Under a mitre saw's turntable an 8 mm threaded rod is pushed against a drum to lock the angle. Near its tip the rod lies in a slot that is open below. Something has to close the slot so that the tip cannot drop out.

Requirements, from a datum on the rod's centreline at the middle of the slot's boss:
- The slot is 8.4 mm wide. Its boss ends in a flat face 4.2 mm below the rod's centre, 8 mm long along the rod.
- The boss has two M4 threads, 9 mm to each side.
- The rod must still slide and turn freely.
- The drum's wall is 6.3 mm away along the rod; keep clear of it.
- Load: part of a 0.1 kg rod, and knocks in transport.
- Wood dust, damp storage.
- 20,000 a year.

Almost no load, two screws and a flat seat: this is a stamped plate. I use 1.52 mm DC01 sheet, tumbled to take off the burr and zinc plated against damp.

The plate is 28 × 10 mm. Its 4.4 mm holes, 18 mm apart, clear the M4 screws and leave 2.8 mm of metal to the nearest edges, nearly twice the thickness, so the holes punch cleanly. At 5 mm either side of the centreline it stays 1.3 mm off the drum.

It needs no form. The boss face is 4.2 mm below the rod's centre and the rod's radius is 4, so a flat plate leaves 0.2 mm and the rod slides freely. The corners are rounded to 4 mm, and the plate is symmetrical, so it fits either way round and either side up.

The model, in OpenSCAD:

```openscad
// Rod strap. x runs along the rod; z = 0 is the face on the boss, 4.2 mm below the rod's centre, and z points down.

$fn = 96;

STRAP_Y = 9;
STRAP_T = 1.52;
eps = 0.01;

difference() {
    linear_extrude(STRAP_T)
        offset(r = 4)
            square([2 * 5 - 2 * 4, 2 * (STRAP_Y + 5) - 2 * 4], center = true);

    for (s = [-1, 1])
        translate([0, s * STRAP_Y, -eps])
            cylinder(d = 4.4, h = STRAP_T + 2 * eps);
}
```
